- Carries the two dampers that stop a robot's lower arm at the ends of its travel.
- Heights are from the shoulder reducer's seat, angles about its axis.
- Reducer: flange 325 across, its face at 30. Sixteen M12 case screws of class 12.9 on a 302 circle, the first at 11.25°. In front of the flange the case is 276 across.
- The arm's hub turns above height 56.5. Within a 274 circle it reaches down to 48.
- The turret's skirt is a cylinder 340 across. Its axis is parallel to the 90° line, 175 from it toward 0° and 85 below the seat, and its rim is 211 out.
- The arm's lug is 50 thick. It sweeps at radius 220 and height 33, with its inner edge at radius 181. It must meet the dampers with its middle at −4° when turning toward plus, and at 119° when turning toward minus.
- Each damper is 76 long and stands on a steel pad 60 square and 19 thick, square to the lug's path.
- One hit: 1,460 J over 36 mm, 41 kN mean; allow 80 kN peak.
- 40 a year.

A hit of 80 kN at radius 220 is 17.6 kN m, and the one joint nearby that can take it is the reducer's own ring of screws. So the stop is a ring under all sixteen heads. At 70 kN of preload each and a friction of 0.15, they hold 16 × 70 × 0.15 × 0.151 = 25 kN m of turning alone. The hit also pushes the ring sideways with its 80 kN. Against turn and push together, the screws' 168 kN of friction gives way at a hit of 87 kN, so the ring holds with 8% to spare.

The plate is 19 thick and lies from 30 to 49, so the damper's line at 33 runs through its thickness and hardly twists it. Counterbores leave 12.7 under the heads and bring their tops to 54.7, which is 1.8 below the turning hub.

The ring is 336 across and stays 13 inside the lug. Both pads stand in the sector the lug never enters, so their ears run together into one web. Each ear wraps the back and inner edge of its pad, which is welded there.

S690QL is laser-cut in one outline. Each ear has a neck 47 wide, from the front corner of its pad to the bend in its back, and the hit passes 41 outside the neck's middle. There 80 kN makes 3.3 kN m, which is 460 MPa of bending and 40 of pull. The hit also runs 6.5 below the plate's middle, which adds 85 at one face and makes 585 in all. S355 this thick yields at 345, and the turret's skirt, 5 from the ear at 119°, leaves no room for a wider neck. S690QL yields at 690, so the necks hold with 18% to spare. It is harder to weld: the ears are warmed to about 100 °C, and the pads are welded on with low-hydrogen wire and little heat, so that the steel beside the weld neither cracks nor softens.

The part in build123d (millimetres):

```python
"""Shoulder stop."""

import math
from typing import NamedTuple
from build123d import *

STOCK = 3  # machining stock on castings
LEAD = 0.5  # lead-in on turned edges and seats
SLIP = 0.04  # play of a pilot or of a bonded seat, off the male diameter
WIDE_SLIP = 0.16
PITCH = {2.5: 0.45, 3: 0.5, 4: 0.7, 5: 0.8, 6: 1, 8: 1.25, 10: 1.5, 12: 1.75, 16: 2, 20: 1.5, 23: 1, 24: 1.5}  # M20 to M24 are fine threads
CLEARANCE = {2.5: 2.9, 3: 3.4, 4: 4.5, 5: 5.5, 6: 6.6, 8: 9, 10: 11, 12: 13.5, 16: 18}
HEAD = {2.5: (4.5, 2), 3: (5.5, 2.5), 4: (7, 3), 5: (8.5, 4), 6: (10, 5), 8: (13, 6), 10: (16, 8), 12: (18, 10), 16: (24, 14)}  # ISO 4762: head, key
BEARINGS = {"698": (8, 19, 6), "608": (8, 22, 7), "6900": (10, 22, 6), "6204": (20, 47, 14), "6205": (25, 52, 15), "6806": (30, 42, 7)}
WAVE_WASHERS = {"6900": (17.8, 21.6, 0.3, 1.2), "6806": (35, 41.6, 0.5, 2), "6205": (43.5, 51.6, 0.6, 2.4)}  # for each bearing: bore, outside, strip, working height; free, they are 2.1, 4 and 4.8 high
WASHERS = {5: (5.3, 10, 1), 6: (6.4, 12, 1.6), 8: (8.4, 16, 1.6)}  # ISO 7089
X, Y, Z = Vector(1, 0, 0), Vector(0, 1, 0), Vector(0, 0, 1)
FLIP = Rot(180, 0, 0)


def seat(origin, z, x=X):
    """A place whose z axis stands on a face."""
    return Plane(origin, x_dir=x, z_dir=z).location


def up(z):
    return Pos(0, 0, z)


def circle(pcd, count, start=0, at=Location()):
    """Places on a bolt circle."""
    turns = [math.radians(start + 360 * k / count) for k in range(count)]
    return tuple(at * Pos(pcd / 2 * math.cos(a), pcd / 2 * math.sin(a)) for a in turns)


def sketch(points, plane=Plane.XY):
    """A face from corners (u, v) or (u, v, radius)."""
    face = Face(Wire.make_polygon([(p[0], p[1], 0) for p in points]))
    for u, v, radius in (p for p in points if len(p) == 3):
        face = face.fillet_2d(radius, [min(face.vertices(), key=lambda c: math.hypot(c.X - u, c.Y - v))])
    return plane * (face if face.normal_at().Z > 0 else -face)


def half_section(profile):
    return sketch(profile, Plane.XZ)


def spun(profile, at=Location()):
    """The solid of a profile (radius, z) about z."""
    return at * Solid.revolve(half_section(profile), 360, Axis.Z)


class Drilling(NamedTuple):
    """Equal holes, each along -z of its place. kind: clear, blind, ream, blind ream, tap or blind tap."""
    spots: tuple
    d: float
    depth: float
    kind: str = "clear"

    def at(self, place):
        return self._replace(spots=tuple(place * s for s in self.spots))

    @property
    def drill_d(self):
        return round(self.d - PITCH[self.d] + 0.001, 2 if self.d < 3 else 1) if "tap" in self.kind else self.d

    @property
    def drill_depth(self):
        return self.depth + (2 * PITCH[self.d] if self.kind == "blind tap" else 0)

    def cutters(self):
        r, core, end = self.d / 2, self.drill_d / 2, -self.drill_depth
        floor = [(0, -self.depth)]
        if self.kind == "blind tap":
            floor = [(core, -self.depth), (core, end), (0, end - 0.6 * core)]
        elif "blind" in self.kind:
            floor = [(0, end - 0.6 * r)]
        over = 0 if "blind" in self.kind else 0.3
        tool = spun([(0, 0.3), (r, 0.3), (r, -self.depth - over), *[(u, v - over) for u, v in floor]])
        return [s * tool for s in self.spots]


class Pocket(NamedTuple):
    """A round face or seat, milled down to its place. cored: the hole that is there; island: a spigot that stays."""
    place: Location
    d: float
    deep: float
    cored: float = 0
    lead: float = 0
    island: float = 0

    def at(self, place):
        return self._replace(place=place * self.place)

    def cutters(self):
        r, inner, top = self.d / 2, self.island / 2, self.deep + 0.5
        wall = [(r, self.deep - self.lead), (r + self.lead + 0.5, top)] if self.lead else [(r, top)]
        return [spun([(inner, 0), (r, 0), *wall, (inner, top)], self.place)]


class Bolts(NamedTuple):
    """Socket screws: their heads bear at the spots, and the thread begins a grip further down."""
    spots: tuple
    m: float
    length: float
    grip: float
    washer: float = 0  # its thickness, which is part of the grip

    def at(self, place):
        return self._replace(spots=tuple(place * s for s in self.spots))

    def clear(self, skip=0, depth=None):
        skip += self.washer
        return Drilling(tuple(s * up(-skip) for s in self.spots), CLEARANCE[self.m], depth or self.grip - skip)

    def tapped(self, through=None):
        spots = tuple(s * up(-self.grip) for s in self.spots)
        if through:
            return Drilling(spots, self.m, through, "tap")
        return Drilling(spots, self.m, math.ceil(self.length - self.grip + 1.5 * PITCH[self.m]), "blind tap")

    def sunk(self, deep):
        d = WASHERS[self.m][1] if self.washer else HEAD[self.m][0]
        return [Pocket(s * up(-self.washer), d + (1 if self.m < 8 else 2), deep) for s in self.spots]


def machine(*features):
    """Cuts seats, faces and holes from the piece that is being built."""
    for feature in features:
        add(feature.cutters(), mode=Mode.SUBTRACT)


SEAL_W = 7
SEAL_BOSS = (28, 9)  # on the small motor's face: diameter, height
PLUG_APART = 42
PLUG_PAD = 6
GUIDE_H = 14  # the liner's guide lies under the brake screws of the hollow motor
COVER_WALL, COVER_FLANGE = 4, 8
PLATE_T = 20
STATOR_SEAT, STATOR_RELIEF = 96, 0.3  # the deepest seat, and how much wider the bore is beyond it, where retaining compound fills the gap


class Motor(NamedTuple):
    name: str
    size: float  # across the housing
    stator: tuple  # outside, bore, stack length, end turns
    rotor_bore: float
    front: str  # bearings
    rear: str
    nose: tuple  # shaft end: diameter, length
    spigot: float
    mount: tuple  # bolt circle, screws, thread
    ties: tuple  # bolt circle, thread, length
    brake: tuple  # diameter, length, screw thread, screw length
    torque: float  # rated, N m
    seal: float = 0  # outside of its shaft seal; the hollow motor's reducer has one of its own
    bore: float = 0

    @property
    def framed(self):
        """The large motors have a square front plate, a drawn housing and a cover."""
        return self.size > 100

    @property
    def lip(self):
        return 4 if self.framed else 2

    @property
    def flange_t(self):
        return PLATE_T if self.framed else 8 if self.bore else 6

    @property
    def shield_t(self):
        return 16 if self.framed else 9

    @property
    def encoder_l(self):
        return 20 if self.framed else 12

    @property
    def room_z(self):
        return -self.flange_t - self.lip

    @property
    def spring_z(self):
        """The rear bearing locates the shaft. The front one slides in its bore, and a wave washer between these two faces preloads both."""
        face = self.room_z + BEARINGS[self.front][2]
        return face, face + WAVE_WASHERS[self.front][3]

    @property
    def front_z(self):
        return SEAL_BOSS[1] if self.seal and not self.framed else self.lip

    @property
    def seal_z(self):
        """The seal's closed back; its lip faces the grease."""
        return self.front_z - 1 - SEAL_W

    @property
    def stack_z(self):
        top = self.room_z - self.stator[3] - 2
        return top, top - self.stator[2]

    @property
    def shield_z(self):
        return self.stack_z[1] - self.stator[3] - 3 - self.lip

    @property
    def seat_z(self):
        return min(self.shield_z + STATOR_SEAT, self.stack_z[0])

    @property
    def relief(self):
        """The bore between a long stator's seat and its shoulder: diameter, from z, to z."""
        return (self.stator[0] + STATOR_RELIEF, self.seat_z, self.stack_z[0]) if self.seat_z < self.stack_z[0] else None

    @property
    def brake_z(self):
        return self.shield_z - self.shield_t

    @property
    def encoder_z(self):
        return self.brake_z - self.brake[1]

    @property
    def end_z(self):
        return self.encoder_z - self.encoder_l - (COVER_WALL + 2) * self.framed

    @property
    def tail(self):
        return BEARINGS[self.rear][0] - 1

    @property
    def corners(self):
        return self.mount[0] / 2 - HEAD[self.mount[2]][0] / 2 - 1

    @property
    def mount_spots(self):
        return circle(self.mount[0], self.mount[1], 180 / self.mount[1], FLIP * up(self.flange_t))

    @property
    def tie_bolts(self):
        pcd, m, length = self.ties
        head = self.brake_z - COVER_FLANGE * self.framed
        return Bolts(circle(pcd, 4, 45, FLIP * up(-head)), m, length, (-self.flange_t if self.framed else self.shield_z) - head)

    @property
    def brake_bolts(self):
        d, length, m, screw = self.brake
        over = 2 + GUIDE_H * bool(self.bore)
        return Bolts(circle(d - HEAD[m][0] - 1, 3, 60, FLIP * up(over - self.encoder_z)), m, screw, length + over)

    @property
    def mount_bolts(self):
        return Bolts(self.mount_spots, self.mount[2], 40 if self.framed else self.flange_t + 8, self.flange_t)

    @property
    def encoder_d(self):
        return min(self.brake[0] - 2 * HEAD[self.brake[2]][0] - 3, 60)

    @property
    def lead_spot(self):
        """The flat on a wrist motor that takes the socket for phases, earth and brake."""
        return seat((self.stator[0] / 2 + 5, 0, self.shield_z + 6), X, Z)

    @property
    def encoder_socket(self):
        return seat((self.encoder_d / 2 + 4.5, 0, self.encoder_z - 7), Y)

    @property
    def plug_spots(self):
        return tuple(seat((self.brake[0] / 2 + 10 + PLUG_PAD, side * PLUG_APART / 2, self.end_z + 22), X, Z) for side in (1, -1))


LARGE = Motor("Large", 177.8, (150, 90, 103, 14), 50, "6205", "6204", (24, 50), 114.3, (200, 4, 12), (165, 8, 180), (116, 44, 5, 55), 18.5, 40)


class Reducer(NamedTuple):
    name: str
    flange: tuple  # diameter, thickness
    back: tuple  # pilot behind the seat: diameter, length
    front: tuple  # case before the flange: diameter, end
    output: tuple  # diameter, face
    case_screws: tuple  # bolt circle, count, thread, length
    output_screws: tuple  # bolt circle, count, thread, length, grip
    ratio: float
    motor: Motor = None
    bore: float = 0

    @property
    def case_bolts(self):
        pcd, count, m, length = self.case_screws
        return Bolts(circle(pcd, count, 180 / count, up(self.flange[1])), m, length, self.flange[1])

    @property
    def output_bolts(self):
        pcd, count, m, length, grip = self.output_screws
        return Bolts(circle(pcd, count, 180 / count, up(self.output[1] + grip)), m, length, grip)

    @property
    def slip(self):
        return WIDE_SLIP if self.back[0] > 100 else 2 * SLIP

    @property
    def motor_place(self):
        return up(-self.back[1])

    @property
    def motor_bolts(self):
        return self.motor.mount_bolts.at(self.motor_place)

    @property
    def sleeve(self):
        """Diameter of the input shaft."""
        return 128 if self.bore > 50 else 44 if self.flange[0] > 200 else 38 if self.bore > 20 else 32 if self.bore else 14

    def housing_seat(self, cored, face, deep=0):
        """The face and the pilot bore that take this reducer's case."""
        deep = deep or min(self.back[1] + 2, SEAT_LAND)
        return [Pocket(Location(), face, STOCK, cored), Pocket(up(-deep), self.back[0], deep, cored, 1)]

    def link_seat(self, face, cored=0):
        """The face and the recess that take this reducer's output."""
        return [Pocket(FLIP * up(OUTPUT_PILOT - self.output[1]), face, STOCK, cored), Pocket(FLIP * up(-self.output[1]), self.output[0], OUTPUT_PILOT, cored, 1)]


OUTPUT_PILOT, SEAT_LAND = 4, 44  # the cores relieve a bore behind its land
SHOULDER_GEAR = Reducer("Shoulder reducer", (325, 30), (280, 80), (276, 42), (240, 52), (302, 16, 12, 50), (180, 10, 16, 45, 23), 185, LARGE)
STOP_T, STOP_WEB = 19.05, 12.7  # the plate of rings and pads, and what stays of it under the screws
SHOULDER_RANGE = (-60, 175)
OVERRUN = 1


class Stop(NamedTuple):
    """A ring under all of a reducer's case screws. Two pads are welded to its ears, and a lug of the lower arm runs into the dampers on them"""
    name: str
    gear: Reducer
    d: float
    screw: float  # length of the case screws
    damper: tuple  # diameter, length, stroke, joules
    pad: float  # square
    track: tuple  # radius and height at which the lug strikes
    lug: float  # half its thickness
    ends: tuple  # the lug's angles as it strikes
    back: tuple  # corners of an ear behind its pad

    @property
    def bolts(self):
        return self.gear.case_bolts.at(up(STOP_WEB))._replace(length=self.screw, grip=self.gear.flange[1] + STOP_WEB)

    @property
    def pads(self):
        """Their faces, toward the lug."""
        return [Rot(0, 0, angle) * seat((self.track[0], side * (self.lug + self.damper[1]), self.track[1]), -side * Y) for side, angle in zip((1, -1), self.ends)]


SHOULDER_STOP = Stop("Shoulder", SHOULDER_GEAR, 336, 65, (85, 76, 36, 1460), 60, (220, 33), 25, (SHOULDER_RANGE[1] - 180 + OVERRUN, SHOULDER_RANGE[0] + 180 - OVERRUN), ((250, 133), (192, 156), (168, 143), (100, 143)))
CABLE_CLAMP_H = 26


def way_on(body, place, *points):
    return [(body, (place * Pos(p)).position) for p in points]


def through(body, clamp, height=CABLE_CLAMP_H, sense=-1):
    return way_on(body, clamp * up(height), (-16 * sense, 0, 0), (16 * sense, 0, 0))


stop = SHOULDER_STOP
drilled = True

face, inner, outer = stop.lug + stop.damper[1], stop.track[0] - stop.pad / 2, stop.track[0] + stop.pad / 2
ear = [(inner - 44, face - 44), (inner, face), (inner, face + STOP_T), (outer, face + STOP_T), *stop.back]
first, second = ([Vector(u, side * v).rotate(Axis.Z, angle) for u, v in ear] for side, angle in zip((1, -1), stop.ends))
with BuildPart() as plate:  # of S690QL: the ears' necks see 585 MPa as the lug hits
    with BuildSketch(Plane.XY.offset(stop.gear.flange[1])):
        Circle(stop.d / 2)
        add(sketch([(0, 0), *[(p.X, p.Y) for p in first + second[::-1]]]))
        Circle(stop.gear.front[0] / 2 + LEAD, mode=Mode.SUBTRACT)
    extrude(amount=STOP_T)
    machine(*[*stop.bolts.sunk(STOP_T - STOP_WEB), stop.bolts.clear(0, STOP_WEB)] * drilled)

result = plate.part
```
